When one leg of our toy robot swings forward, the other must swing back by the same angle. A see-saw in the pelvis does this; we need 100,000 a year. It turns on a fixed 3 mm pin that runs front to back, in a slot 4 mm wide. Each leg offers a fork, 5.1 mm high, centred 23 mm to the side of the pin, which moves up and down by 4.7 mm and tilts as the leg swings 12° either way. Above the pin's axis there is 5 mm of room out to 10.8 mm from the middle, and 7.2 mm from there to 20.7 mm, where the roof ends; below it is open. In play each fork pushes with about 20 N. If a child shoves both feet the same way, both push together with about 100 N.

The forks tilt while the see-saw turns in another plane, so each end is a 5 mm ball, which fits the 5.1 mm fork at every angle. Acetal runs on the steel pin and in the forks with little wear, and a mould parted through the balls forms it all in one piece.

The body is 3.6 mm thick in the 4 mm slot. Once it rocks, the roof allows little more than 2.3 mm above the pin's axis at 11 mm from the middle, but 4.5 mm at the middle itself, where the part as drawn has only 3.2 mm. Most of the depth goes below, where there is room: 6.5 mm at the middle, tapering to the balls. The bore is 3.1 mm, with a lead-in on each side.

The weakest place is over the bore. 100 N on a 23 mm arm is 2.3 N m, and the thin strip above the pin then sees about 59 MPa, close to acetal's yield. In play it is near 12 MPa. That leaves too little in hand for a hard shove, and the roof doesn't force it. Before the mould is made, the top must rise to 4.5 mm at the middle and fall straight to 2.3 mm at 11 mm out, then run on to the balls as now. Rocked 12°, it still clears the roof by 0.4 mm. The strip over the bore then sees about 36 MPa in a hard shove, and the weakest place moves to the arms, about 18 mm out, with 46 MPa.

The part in build123d (millimetres):

```python
"""Rocker. Its ball ends sit in the legs' forks, 22.5 behind the pin that the legs swing on, so that one leg goes back as the other goes forward.

Y is up, and Z runs along the rocker's own pin, from the middle of the body's thickness.
"""

import math
from build123d import *

DRAFT = 0.8
RUN = 0.1  # on diameter, in the greased bearings that set a mesh or the legs' linkage
LEAD_IN = 0.3  # at the mouth of a bore
ROCKER_ARM = 23
ROCKER_BALL = 5
ROCKER_T = 3.6
ROCKER_PIN = (3, 11)
ROCKER = [(0, 3.2), (20.5, 1.55), (22, 1.4), (22, -1.4), (20.5, -1.6), (15, -3.6), (0, -6.5)]


def tan(degrees):
    return math.tan(math.radians(degrees))


def both_sides(half):
    """A whole outline from its right half."""
    return half + [(-x, y) for x, y in half[::-1] if x]


def core_pin(tip, mouth, d, tail=40, draft=0):
    """A bore from tip to mouth with a lead-in; what forms it runs on beyond the mouth."""
    way = Vector(mouth) - Vector(tip)
    r, deep = d / 2, way.length
    return Plane(tip, z_dir=way) * turned([(0, 0), (r - deep * tan(draft), 0), (r, deep - LEAD_IN), (r + LEAD_IN + 0.2, deep + 0.2), (r + LEAD_IN + 0.2, deep + tail), (0, deep + tail)])


def block(foot, head):
    """The flat-sided solid between two polygons."""
    sides = [[foot[k - 1], foot[k], head[k], head[k - 1]] for k in range(len(foot))]
    return Solid(Shell([Face(Wire.make_polygon(corners)) for corners in (foot, head, *sides)]))


def widened(points, by):
    """A closed outline moved outward."""
    turn = math.copysign(1, sum(a[0] * b[1] - a[1] * b[0] for a, b in zip(points, points[1:] + points[:1])))
    ways = [(Vector(c) - Vector(b)).normalized() + (Vector(b) - Vector(a)).normalized() for a, b, c in zip(points[-1:] + points, points, points[1:] + points[:1])]
    return [(x + turn * by * w.Y / w.length, y - turn * by * w.X / w.length) for (x, y), w in zip(points, ways)]


def slab(corners, z0, z1, grow=0.0, draft=-DRAFT):
    """A straight-sided outline drawn from z0 to z1, that widens by draft on the way."""
    rims = []
    for z, by in ((z0, grow), (z1, grow + abs(z1 - z0) * tan(draft))):
        mitres = [by / math.sin((Vector(a) - Vector(b)).get_angle(Vector(c) - Vector(b)) * math.pi / 360) for a, b, c in zip(corners[-1:] + corners, corners, corners[1:] + corners[:1])]
        rims.append([(*widened(corners, m)[k], z) for k, m in enumerate(mitres)])
    return block(*rims)


def turned(profile, axis=Axis.Z, arc=360):
    """A profile of (radius, along) points turned about an axis; half a turn about X or Y lies above the seam."""
    place = {"Z": lambda r, a: (r, 0, a), "X": lambda r, a: (a, r, 0), "Y": lambda r, a: (-r, a, 0)}["XYZ"[tuple(axis.direction).index(1)]]
    return Solid.revolve(Face(Wire.make_polygon([place(*p) for p in profile])), arc, axis)


with BuildPart() as part:
    for s in (1, -1):
        add(slab(both_sides(ROCKER), 0, s * ROCKER_T / 2, draft=-1))
    with Locations((ROCKER_ARM, 0), (-ROCKER_ARM, 0)):
        Sphere(ROCKER_BALL / 2)
    add([core_pin((0, 0, 0), (0, 0, s * ROCKER_T / 2), ROCKER_PIN[0] + RUN) for s in (1, -1)], mode=Mode.SUBTRACT)

result = part.part
```
